The hub joins a guitar's vibrato arm to its crank and lets it swivel. Datum: the upper face of the bush in the crank, z up.

- Bush: 9 mm bore, 12 mm long, flange 16 mm across.
- Under it come a flat washer and a compressed wave washer, 2.1 mm together, then an M6 lock nut 7 mm high. All sit inside a spring of 15 mm bore.
- Arm: 5 mm round steel rod rising along the axis, secured by a 2 x 8 mm spring pin.
- At the end of the stroke the hub's lower end strikes a fixed post. It must be 6 mm across and end at z = -22.
- Worst load: 50 N on the arm, 129 mm from the axis.
- In plain view beside the player's hand; sweat.
- Yearly need: 400.

Everything here lies on one axis, so the hub is a turned part in stainless steel 303, polished, with one cross hole.

The arm needs a deep socket but the hub should look low. I sink the 5.1 mm bore 15 mm, mostly inside the journal, so only 5 mm shows above the bush. The pin crosses 3 mm above the socket's bottom, and at 8 mm long it stays inside the journal.

The journal is 8.95 mm across and 11.7 mm long, 0.3 mm shorter than the bush, so the nut draws the washer against the bush. Beside the socket its wall is 1.9 mm; the 50 N push gives 6,470 N mm / 63 mm³ = 103 MPa.

A 24.5 mm flange covers the bush and steadies the hub, rising in a cone to a 9 mm neck. The M6 stem runs 0.9 mm past the nut, so the stem, not the nut, meets the post.

The model, in CadQuery:

```python
"""Arm hub."""

import cadquery as cq

BUSH_L = 12
HUB_D, HUB_CONE, HUB_BOSS, HUB_H = 24.5, 3.5, 9, 5
HUB_JOURNAL, HUB_JOURNAL_L, HUB_STEM, HUB_L = 9, BUSH_L - 0.3, 6, 22
ARM_SOCKET, ARM_PIN, ARM_PIN_AT = 15, (2, 8), 3
ARM_D = 5


def turned(*corners):
    """A solid of revolution about Z from corners (diameter, z)."""
    return (
        cq.Workplane("XZ")
        .polyline([(d / 2, z) for d, z in corners])
        .close()
        .revolve(360, (0, 0), (0, 1))
    )


journal, bore = HUB_JOURNAL - 0.05, HUB_H - ARM_SOCKET
hub = turned((0, -HUB_L), (HUB_STEM - 1.2, -HUB_L), (HUB_STEM, 0.6 - HUB_L), (HUB_STEM, -HUB_JOURNAL_L), (journal, -HUB_JOURNAL_L), (journal, 0),
             (HUB_D, 0), (HUB_D, 1), (HUB_BOSS, HUB_CONE), (HUB_BOSS, HUB_H), (ARM_D + 0.1, HUB_H), (ARM_D + 0.1, bore), (0, bore))
pin_hole = (
    cq.Workplane("XZ", origin=(0, 0, bore + ARM_PIN_AT))
    .circle(ARM_PIN[0] / 2)
    .extrude(HUB_JOURNAL, both=True)
)

result = hub.cut(pin_hole)
```
